Wanted: a 10-inch, three-blade propeller of 5-inch pitch for a quadcopter, turning clockwise seen from above.

- Thrust 45 N at 14,560 rpm.
- It slides onto a 5 mm shaft and stands on a flat aluminium seat 15 mm across, with six radial grooves 0.4 mm deep and 2 mm wide.
- An M5 lock nut, 8 mm across flats, clamps it with about 900 N. Shaft and nut allow a hub 5 to 9 mm high.
- The motor's top falls away from the seat to 2.9 mm lower at 36 mm diameter. Blades must clear it.
- Owners replace broken ones themselves, so it has to be cheap: 40,000 a year.
- Outdoors, with grass strikes.

Cheap twisted blades in this number mean moulding, and the pull on them calls for a stiff, strong plastic: nylon with 30% glass.

Each blade weighs about 5 g and pulls outward with roughly 600 N at full speed. Just outside the hub its section is about 39 mm², so the pull alone gives 15 MPa. Thrust adds bending, about 15 N on each blade. The leading edge is arched so that the sections rise gently outward, and the pull then offsets part of that bending. A 0.8 mm fillet rounds each root.

Blade angle falls from 26.5 degrees at 32 mm radius to 9 at the tip. At three quarters of the radius it is about 12 degrees, which gives the 5-inch pitch. Edges keep a 0.6 mm land so that the plastic fills them.

The hub is 21 mm across and 8 mm high. It is cored from below to walls of about 2 mm with ribs between, which limits sinking. A solid boss under the nut takes the clamping force. The bore is reamed, because it centres the propeller.

The hub's wall narrows upward by 0.6 degrees. That suits the upper mould half between the blades, but under them the lower half forms the wall, and there the same draft would be an undercut of about 0.04 mm. So below each blade the wall widens upward by 0.6 degrees instead. It starts 0.05 mm proud of the hub's foot, so that a slight shift between the halves leaves the step on the same side. Under the leading edge it stands about 0.16 mm proud and covers the foot of the root fillet. Its ends lie just past the fillets and lean by 3 to 4 degrees, for the halves to shut on.

CAD program (FreeCAD, mm):

```python
"""Propeller CW, about the middle of its hub: the motor's seat is at z = -4."""

import math
import FreeCAD as App
import Part
from FreeCAD import Vector


BLADES, HUB_D, HUB_H, HUB_BORE, HUB_DRAFT = 3, 21, 8, 5, 0.6  # the bore is reamed, and centres it on the shaft
HUB_POCKET, HUB_FLOOR, HUB_RIB = (4.6, 8.4), 2.2, 1.6  # cored from below
# The lower mould half forms the hub's wall under each blade, so there it widens upward.
HUB_SKIRT = [(-8.15, -5), (7.85, -5), (7.7, -2.65), (-7.8, 1.35)]  # (y, z): its top runs inside the blade, its ends lean for the halves to shut on
SKIRT_STEP = 0.05  # proud of the hub's foot
EDGE_LAND = 0.6
ROOT_FILLET = 0.8  # all round each blade, where it meets the hub
BLADE = [(6, -6.8, 6.6, 13, 3.6, 1.1), (11, -7.9, 7.7, 17, 3.5, 1.4), (17, -9.2, 8.9, 21.5, 3.3, 2.4), (24, -10.3, 10.1, 25, 3.1, 3.6),
         (32, -11, 10.9, 26.5, 2.8, 4.5), (41, -11.4, 11.1, 25, 2.5, 4.7), (51, -11.5, 10.5, 21.5, 2.3, 4.4), (62, -11.1, 9.6, 18, 2.1, 3.9),
         (75, -10.4, 8.2, 15, 1.9, 3.3), (90, -9.3, 6.7, 12.7, 1.7, 2.8), (104, -8.2, 5.3, 11, 1.5, 2.3), (114, -7.3, 4.4, 10, 1.35, 2),
         (120, -6.6, 3.9, 9.5, 1.25, 1.85), (123.5, -5.6, 3.6, 9.3, 1.15, 1.7), (125.7, -3.7, 3.3, 9.1, 1.05, 1.4), (127, -0.8, 3, 9, 0.95, 1)]
AEROFOIL = [(0, 0), (0.04, 0.36), (0.13, 0.75), (0.32, 1), (0.55, 0.87), (0.8, 0.47), (1, 0)]  # share of chord, share of the back's rise
DRAFT = 1

Z_AXIS = Vector(0, 0, 1)


def outline(corners, x):
    """The face inside corners (y, z), square to the x axis at x."""
    points = [Vector(x, y, z) for y, z in corners]
    return Part.Face(Part.makePolygon(points + points[:1]))


def lean(height, angle=DRAFT):
    return height * math.tan(math.radians(angle))


def turned(shape, angle):
    return shape.rotated(Vector(0, 0, 0), Z_AXIS, angle)


def around(shape):
    """One copy of shape for each blade."""
    return [turned(shape, 360 * k / BLADES) for k in range(BLADES)]


def clean(shape):
    """The one solid in shape, with its split faces and edges joined."""
    unify = Part.ShapeUpgrade.UnifySameDomain(shape, True, True, True)
    unify.allowInternalEdges(False)
    unify.build()
    return unify.shape().Solids[0]


def blade_section(row, hand):
    """hand 1 turns clockwise. The face is flat, the back cambered."""
    x, lead, trail, angle, thick, high = row
    on_chord = lambda share, rise: Vector(x, hand * (lead + share * (trail - lead)), high - lean(share * (trail - lead), angle) + rise)
    back = [on_chord(share, EDGE_LAND / 2 + rise * (thick - EDGE_LAND)) for share, rise in AEROFOIL]
    spline = Part.BSplineCurve()
    spline.interpolate(Points=back, Parameters=[math.sqrt(share + 0.02) for share, _ in AEROFOIL])
    flat = Part.makePolygon([back[-1], on_chord(1, -EDGE_LAND / 2), on_chord(0, -EDGE_LAND / 2), back[0]])
    return Part.Wire([spline.toShape()] + flat.Edges)


def hub_pockets():
    depth = HUB_H - HUB_FLOOR
    base = Vector(0, 0, -HUB_H / 2)
    outer = Part.makeCone(HUB_POCKET[1], HUB_POCKET[1] - lean(depth), depth, base)
    inner = Part.makeCone(HUB_POCKET[0], HUB_POCKET[0] + lean(depth), depth, base)
    low, top = HUB_RIB / 2, HUB_RIB / 2 + lean(HUB_H)
    rib = outline([(low, -HUB_H / 2), (top, HUB_H / 2), (-top, HUB_H / 2), (-low, -HUB_H / 2)], -HUB_D).extrude(Vector(2 * HUB_D, 0, 0))
    return outer.cut(inner).cut([turned(rib, 180 * k / BLADES) for k in range(BLADES)])


hand = 1

blade = Part.makeLoft([blade_section(row, hand) for row in BLADE], True, False, False, 8)

foot = HUB_D / 2 + SKIRT_STEP
skirt = outline([(hand * y, z) for y, z in HUB_SKIRT], BLADE[0][0]).extrude(Vector(HUB_D, 0, 0))
skirt = skirt.common(turned(Part.makeCone(foot, foot + lean(HUB_H, HUB_DRAFT), HUB_H, Vector(0, 0, -HUB_H / 2)), 180 / BLADES))

# The hub's seam lies midway between two blades.
hub = Part.makeCone(HUB_D / 2, HUB_D / 2 - lean(HUB_H, HUB_DRAFT), HUB_H, Vector(0, 0, -HUB_H / 2))
rim = [edge for edge in hub.Edges if edge.BoundBox.ZMin > HUB_H / 2 - 0.01]
hub = turned(hub.makeFillet(0.4, rim), 180 / BLADES)

prop = clean(hub.fuse(around(blade)))
roots = [edge for wall in prop.Faces if isinstance(wall.Surface, Part.Cone)
         for edge in wall.Edges if not isinstance(edge.Curve, (Part.Circle, Part.Line))]
prop = clean(prop.makeFillet(ROOT_FILLET, roots))
prop = clean(prop.fuse(around(skirt)))
prop = clean(prop.cut(hub_pockets()))
prop = clean(prop.cut(Part.makeCylinder(HUB_BORE / 2, 2 * HUB_H, Vector(0, 0, -HUB_H))))

result = prop
Part.show(result)
```
